Three keys on the flank of a stabiliser's grip are pressed by the thumb while the eyes are on the picture. One part is to serve all three.

Distances outward are from the edge of the circuit board behind them.
- The keys stand in a row at 9 mm pitch, in holes of 5.7 mm.
- The grip's wall has its inner face at about 3.2 mm and its flat outer face at 5.7 mm. That is the inner face on the board's side of the row; above the row it curves in, to less than 1 mm at the holes' upper edge.
- The board is 1 mm thick and lies 2 to 3 mm below the row's centre line. Behind each key its edge has a notch 6.6 mm wide and 0.8 deep, for the stroke.
- The part goes in from inside, before the board.
- It must not be pulled out from outside, and a pressed key must still be felt.
- Sweat and sun cream, 0 to 40 °C.
- 20,000 sets a year.

One silicone pressing replaces three caps and their springs. It bears sweat and stays soft in the cold.

A mat of 26 × 5.5 × 0.7 mm joins the keys and rests against the board's edge between the notches. Over each notch it can give way by 0.8 mm.

The keys are 5.4 mm across, so they have 0.15 mm all round in their holes. They are 7.1 mm tall and stand 1.4 mm out of the wall. Pressed right in, they still stand 0.6 mm proud.

To keep them in, each key has a lip on the board's side. It is 3.2 mm wide, reaches 1.3 mm past the key and ends at 3.1 mm, just inside the wall. All features rise from the mat's flat back, so a simple two-part mould makes it.

The part in build123d (millimetres):

```python
"""Side keys. z points out of the grip's left flank, from the board's edge. y points down from the row's centre line, to the board's side;
x runs along the grip, from its hinge."""

import math
from build123d import *

sin, cos, tan = (lambda a, f=f: f(math.radians(a)) for f in (math.sin, math.cos, math.tan))
SIDE_KEYS = (120.5, 129.5, 138.5)
SIDE_KEY_D = 5.4
SIDE_PAD, SIDE_KEY_PROUD = 5.7, 1.4     # the wall's outer face, from the board's edge; how far the keys stand out of it
SIDE_LIP = (1.6, 3.1)


def path(points, plane=Plane.XY, closed=False):
    """Lines through points (u, v); a third number rounds that corner."""
    at = [Vector(p[0], p[1]) for p in points]
    stops = []
    for k, p in enumerate(points):
        if len(p) < 3:
            stops.append([at[k]])
            continue
        a, b = (at[k - 1] - at[k]).normalized(), (at[(k + 1) % len(at)] - at[k]).normalized()
        half = a.get_angle(b) / 2
        stops.append([at[k] + a * (p[2] / tan(half)), at[k] + (a + b).normalized() * (p[2] / sin(half) - p[2]), at[k] + b * (p[2] / tan(half))])
    stops = [[plane.from_local_coords(q) for q in stop] for stop in stops]
    edges = []
    for k, stop in enumerate(stops):
        edges += [Edge.make_three_point_arc(*stop)] if len(stop) == 3 else []
        following = stops[(k + 1) % len(stops)][0]
        if (closed or k + 1 < len(stops)) and (following - stop[-1]).length > 1e-6:
            edges.append(Edge.make_line(stop[-1], following))
    return edges


def shape(points, plane=Plane.XY):
    """A face with that outline, looking along the plane's normal."""
    turn = sum(a[0] * b[1] - a[1] * b[0] for a, b in zip(points, [*points[1:], points[0]]))
    return Face(Wire(path(points if turn > 0 else points[::-1], plane, True)))


def panel(u0, u1, v0, v1, r=0, plane=Plane.XY):
    return shape([(u, v, r)[:3 if r else 2] for u, v in ((u0, v0), (u1, v0), (u1, v1), (u0, v1))], plane)


def prism(face, length, draft=0):
    """The face drawn out along its normal, or against it; with draft it narrows as it goes."""
    face = face if length > 0 else -face
    way = face.normal_at() * abs(length)
    return Solid.extrude_taper(face, way, draft) if draft else Solid.extrude(face, way)


def turned(points, at=Location()):
    """An outline in radius and z, revolved."""
    return at * Solid.revolve(shape(points, Plane.XZ), 360, Axis.Z)


r, top, (half, lip) = SIDE_KEY_D / 2, SIDE_PAD + SIDE_KEY_PROUD, SIDE_LIP
with BuildPart() as keys:
    add(prism(panel(SIDE_KEYS[0] - 4, SIDE_KEYS[-1] + 4, -1, 4.5, 1), 0.7))
    add([turned([(0, 0), (r, 0), (r, top - 0.2, 1.2), (0, top)], Pos(x, 0, 0)) for x in SIDE_KEYS])
    add([prism(panel(x - half, x + half, 0, r + 1.3, 0.5), lip, 1) for x in SIDE_KEYS])

result = keys.part
```
